A small colour camera rides on top of a thermal camera, and this bracket ties the two together so that they look the same way.

Datum: on the thermal camera's flat top, under the middle of the colour camera's back.
- Thermal camera: two M2 threads in its top, 6 mm to either side and 10 mm behind. The top ends 18 mm behind.
- Colour camera: 27 × 27 × 20 mm, 16 g, on a 3 mm foam pad. Two M2 threads in its back, 6 mm to either side and 16.5 mm up.
- Its lead leaves the back 24.5 mm up, and must come free without being unplugged.
- All four threads are 5 mm deep, and need at least 3 mm of a 5 mm screw.
- Landing shock: 19 g.
- 150 a year, without tooling.

Two faces at a right angle, with two screws in each, call for a plain angle. I laser-cut it from 1.5 mm 5052 and bend it once, on a 1.5 mm inside radius. That thickness leaves the 5 mm screws 3.5 mm of thread, over the 3 mm needed.

At 19 g the camera pulls with 3 N, 10 mm ahead of the upright. That is 30 N mm on a section of 7.5 mm³, or 4 MPa. Strength is no issue, and the foam carries part of the weight.

The angle is 20 mm wide, which leaves 4 mm from each screw's centre to the edge. The foot runs 15 mm back and so stays on the thermal camera's top. The upright is 33 mm high. A 6 mm slot, open at the top, runs down to 21.5 mm, so the camera's lead lifts out at the top with its plug still on. The four outer corners are rounded to 2 mm, the two at the slot's mouth stay square, and holes are 2.4 mm.

The model, in build123d:

```python
"""Camera bracket. The brief's datum lies at (0, -140, 84); the cameras look to -y, and +z is up."""

from build123d import *

SIDES = (1, -1)
M2 = 2
M25 = 2.5
M3 = 3
M4 = 4
CLEAR = {M2: 2.4, M25: 2.9, M3: 3.2, M4: 4.5}
THERMAL_Z = 62
THERMAL = 44
COLOUR_Y = -160
COLOUR = 27
COLOUR_L = 20
COLOUR_PAD = 3
BRACKET_T, BRACKET_W, BRACKET_H, BRACKET_L, BRACKET_BOLT = 1.5, 20, 33, 15, 6
THERMAL_TOP = THERMAL_Z + THERMAL / 2
COLOUR_Z = THERMAL_TOP + COLOUR_PAD + COLOUR / 2
BRACKET_Y = COLOUR_Y + COLOUR_L
BRACKET_LINE = [(BRACKET_Y + BRACKET_L, THERMAL_TOP + BRACKET_T / 2), (BRACKET_Y + BRACKET_T / 2, THERMAL_TOP + BRACKET_T / 2), (BRACKET_Y + BRACKET_T / 2, THERMAL_TOP + BRACKET_H)]
BRACKET_HOLE_Y = BRACKET_Y + BRACKET_L - 5


def bent_section(line, thickness, radius):
    """The section of a bent strip along its middle line."""
    with BuildSketch(mode=Mode.PRIVATE) as section:
        with BuildLine():
            FilletPolyline(*line, radius=radius + thickness / 2)
        trace(line_width=thickness)
    return section.sketch_local.clean()


section = Plane.YZ * bent_section(BRACKET_LINE, BRACKET_T, BRACKET_T)
with BuildPart() as bracket:
    extrude(section, amount=BRACKET_W / 2, both=True)
    fillet(bracket.edges().filter_by(Axis.Y).group_by(Axis.Z)[-1] + bracket.edges().filter_by(Axis.Z).group_by(Axis.Y)[-1], 2)
    with Locations(*[(side * BRACKET_BOLT, BRACKET_HOLE_Y, THERMAL_TOP + BRACKET_T) for side in SIDES]):
        Hole(CLEAR[M2] / 2, BRACKET_T)
    with BuildSketch(Plane.XZ.offset(-BRACKET_Y)):
        with Locations(*[(side * BRACKET_BOLT, COLOUR_Z) for side in SIDES]):
            Circle(CLEAR[M2] / 2)
        SlotCenterPoint((0, THERMAL_TOP + BRACKET_H), (0, COLOUR_Z + 8), 6)  # the camera's lead
    extrude(amount=-BRACKET_T, mode=Mode.SUBTRACT)

result = bracket.part
```
